This wheel drives the rubber track of a 1.6 t crawler. The belt has a pitch of 72 mm and must run with its inner face at 128 mm radius, twelve links to a turn. Along its middle it has blind windows 24 mm wide, 30 mm long and 15 mm deep, one per link. The wheel bolts against a gearbox flange of 172 mm, on a 130 mm spigot, with eight M10 threads on a 150 mm circle. The gearbox gives up to 1,000 N m, in both directions. Grit and wet concrete slurry get between belt and wheel all day. Forty are needed a year.

Abrasion decides the material. A wear plate of 450 HB is hard right through and needs no heat treatment after cutting, so I laser the whole wheel from 20 mm plate and drill only the bolt holes. Twenty millimetres leaves 2 mm a side in the belt's windows.

The rim is a plain 128 mm radius on which the belt lies. Twelve teeth stand 13 mm above it. Each is about 25 mm wide at the rim and narrows to 14 mm, with rounded tips, so it enters a 30 mm window with 5 mm to spare and leaves it without hooking. The teeth are symmetrical, because the crawler drives both ways.

If one tooth took everything at its tip, 141 mm out, 7.1 kN would bend its root to 7,100 × 13 / 2,080 = 44 MPa, so wear sets its life. The 130.5 mm bore centres the wheel on the spigot, and eight 11 mm holes take the screws.

The part in build123d (millimetres):

```python
"""Sprocket."""

import math
from functools import cache
from build123d import *

def circle(d, count, start=0.0, centre=(0, 0)):
    """Places on a bolt circle."""
    turns = [math.radians(start + 360 * k / count) for k in range(count)]
    return [(centre[0] + d / 2 * math.cos(t), centre[1] + d / 2 * math.sin(t)) for t in turns]


CLEAR = {3: 3.4, 4: 4.5, 5: 5.5, 6: 6.6, 8: 9, 10: 11, 12: 13.5, 16: 17.5, 20: 22}
SPROCKET_TEETH = 12
WHEEL_R = 128
SPROCKET_THICK = 20
SPROCKET_HOLES = circle(150, 8, 22.5)
CUT = Mode.SUBTRACT


def outline(points, radius=0.0):
    """A face through corners (u, v) or (u, v, radius)."""
    corners, ends = [Vector(p[0], p[1]) for p in points], []
    for k, (p, here) in enumerate(zip(points, corners)):
        a, b = (corners[k - 1] - here).normalized(), (corners[(k + 1) % len(points)] - here).normalized()
        r, half = p[2] if len(p) > 2 else radius, math.radians(a.get_angle(b)) / 2
        ends.append((here + a * (r / math.tan(half)), here + (a + b).normalized() * (r / math.sin(half) - r), here + b * (r / math.tan(half))) if r else (here,))
    edges = []
    for here, after in zip(ends, ends[1:] + ends[:1]):
        if len(here) > 1:
            edges.append(Edge.make_three_point_arc(*here))
        if (after[0] - here[-1]).length > 1e-6:
            edges.append(Edge.make_line(here[-1], after[0]))
    return Face(Wire(edges))


@cache
def make_sprocket():
    with BuildPart() as sprocket:
        with BuildSketch():
            Circle(WHEEL_R)
            with PolarLocations(0, SPROCKET_TEETH):
                add(outline([(WHEEL_R - 6, -15), (WHEEL_R + 13, -7, 4), (WHEEL_R + 13, 7, 4), (WHEEL_R - 6, 15)]))
            Circle(65.25, mode=CUT)
            with Locations(*SPROCKET_HOLES):
                Circle(CLEAR[10] / 2, mode=CUT)
        extrude(amount=SPROCKET_THICK)
    return sprocket.part


result = make_sprocket()
```
